Background: the work top of a desk riser rests at one end on two rollers, which travel along its underside as it goes up and down. This part guides one roller. Distances are down from the board's underside, and sideways from the riser's middle plane.

- Roller: 23.8 mm diameter, axis 13.5 mm down, faces at 103.3 and 119.3 mm; its axis travels 129 mm.
- A leg swings beside it, up to 103 mm. Another passes outside, from 134 mm.
- Upward load: up to 175 N from one roller.
- When the riser is picked up, the roller hangs from this part with up to 40 N and mustn't drop out.
- It also has to keep the rollers from wandering sideways.
- The board is 18 mm MDF, worked on from below only.
- One shape for both sides is wanted; 40,000 a year.

The heavy load pushes up and the light one down, so the two flanges of this channel differ. The upper flange, 18.5 mm wide, lies against the board, which backs it under the roller. The lower one is 8.5 mm wide and only catches the roller when the riser is carried. With 40 N at its edge, and 20 mm of its length working, it sees about 36 MPa.

Soft DC01 sheet of 1.52 mm is therefore enough. The channel is 27.5 mm high outside and 24.5 mm inside, which gives the roller 0.66 mm of play. Its web guides the roller sideways.

The short lower flange also lets a driver in. The screw holes lie 13 mm from the web, so an 8 mm head passes the flange by 0.5 mm. They sit 6 mm from the ends of the 182 mm length, beyond the roller's travel.

The part is symmetrical about its middle, so turned round it fits the other side. A progressive die makes it from strip.

The model, in OpenSCAD:

```openscad
// Rail. The web lies on z = 0; the flange at +y goes against the board.

$fn = 96;

SCREW_HOLE = 4.5;
DROP = 13.5;
RAIL_FROM = -273;
RAIL_TO = -91;
RAIL_T = 1.52;
// flanges and screws
RAIL_UPPER = 18.5;
RAIL_LOWER = 8.5;
RAIL_SCREW_END = 6;
RAIL_SCREW_IN = 13;
ROLLER_PLAY = 0.5;
RAIL_L = RAIL_TO - RAIL_FROM;
RAIL_H = 2 * DROP + ROLLER_PLAY;
RAIL_SCREW_X = RAIL_L / 2 - RAIL_SCREW_END;
SIDES = [-1, 1];  // a screw hole towards each end
eps = 0.01;

// A rectangle standing on the x axis, its two lower corners rounded.
module round_bottomed(width, depth, r) {
    hull() {
        for (i = SIDES)
            translate([i * (width / 2 - r), r]) circle(r);
        translate([-width / 2, r]) square([width, depth - r]);
    }
}

// A bent U along x whose back lies on z = 0 and whose flanges stand up.
module channel(length, width, depth, t) {
    rotate([90, 0, 90])
        linear_extrude(length, center = true)
            difference() {
                round_bottomed(width, depth, 2 * t);
                translate([0, t])
                    round_bottomed(width - 2 * t, depth - t + eps, t);
            }
}

module above_lower_flange() {
    translate([-RAIL_L / 2 - eps, -RAIL_H, RAIL_LOWER])
        cube([RAIL_L + 2 * eps, RAIL_H, RAIL_UPPER]);
}

module screw_holes() {
    for (i = SIDES)
        translate([i * RAIL_SCREW_X, 0, RAIL_SCREW_IN])
            rotate([-90, 0, 0])
                cylinder(h = RAIL_H, d = SCREW_HOLE);
}

module rail() {
    difference() {
        channel(RAIL_L, RAIL_H, RAIL_UPPER, RAIL_T);
        above_lower_flange();
        screw_holes();
    }
}

rail();
```
